This part is the top of a welded carriage that carries a robot arm along a floor track. Datum: centre of its top face, x across the track, y along it.

- Arm: stands on four pads, 25 mm high, welded on top at 45° to the axes. Eight M24 bolts come down through them on a 910 mm circle, 7.5° either side of each diagonal. Their tips end 3 mm below the top face.
- Side walls: 920 mm long, outer faces at x = ±610, welded underneath.
- Gussets: eight, welded underneath at y = ±330 and ±444. Their tips reach in to x = ±364.
- Fixed track covers: top 50 mm below the datum. Keep at least 15 mm clear.
- Load: 20 kNm of overturning when the arm brakes, up to 25 kN at one pad with the arm's weight.
- Wet surroundings.
- 20 a year.

The deck has to pass the pad loads to the gussets without much bending, in less than 35 mm of height. I cut it from 25.4 mm S235 plate, which welds well to the walls, and paint it with the carriage.

A pad's bolts lie about 45 mm inboard of the gusset tips. With 25 kN on a strip as wide as the pad, 210 mm, less one 40 mm bolt hole, the stress is 6 × 25,000 × 45 / (170 × 25.4²) = 62 MPa. That leaves room for weld stress and for fatigue. The underside stays 24.6 mm above the covers.

The outline is 1,220 × 920 mm, flush with the side walls, with 3 mm corners. Eight 40 mm holes give the bolt tips room. They go right through, because a through hole is cut with the outline and a 3 mm pocket would need milling. The plate needs no machined face: the pads on top are milled level after welding.

The part in build123d (millimetres):

```python
"""Deck. z = 0 is its underside; the datum, the centre of its top face, is at z = 25.4."""

import math
from build123d import *

X, Y, Z = Vector(1, 0, 0), Vector(0, 1, 0), Vector(0, 0, 1)
SIDES = (-1, 1)


def across(axis, level):
    """A sketch plane square to an axis; its coordinates are the other two, in order."""
    return Plane.YZ.offset(level) if axis is X else Plane.XZ.offset(-level) if axis is Y else Plane.XY.offset(level)


def spaced(count, start=0):
    return tuple(start + 360 * k / count for k in range(count))


def polar(r, angle):
    return r * math.cos(math.radians(angle)), r * math.sin(math.radians(angle))


def both(size, middle=0):
    return middle - size, middle + size


def outline(points, r=0):
    face = Face(Wire.make_polygon([(*p, 0) for p in points]))
    face = face if face.normal_at().Z > 0 else Face(Wire.make_polygon([(*p, 0) for p in points[::-1]]))
    return face.fillet_2d(r, face.vertices()) if r else face


def oblong(us, vs, r=0):
    return outline([(us[0], vs[0]), (us[1], vs[0]), (us[1], vs[1]), (us[0], vs[1])], r)


def disc(d, at=(0, 0)):
    return Face(Wire.make_circle(d / 2, Plane((*at, 0))))


def prism(face, axis, span, mode=Mode.ADD):
    extrude(across(axis, span[0]) * face, span[1] - span[0], dir=axis, mode=mode)


def block(xs, ys, zs, r=0, mode=Mode.ADD):
    prism(oblong(xs, ys, r), Z, zs, mode)


DECK_X = 610
DECK_Y = 460
DECK_T = 25.4
BASE_PCD, BASE_PAIR = 910, 7.5
BASE_BOLT_ANGLES = [a + s * BASE_PAIR for a in spaced(4, 45) for s in SIDES]

with BuildPart() as p:
    block(both(DECK_X), both(DECK_Y), (0, DECK_T), 3)
    for a in BASE_BOLT_ANGLES:  # room for the tips of the base's bolts
        prism(disc(40, polar(BASE_PCD / 2, a)), Z, (0, DECK_T), Mode.SUBTRACT)

result = p.part
```
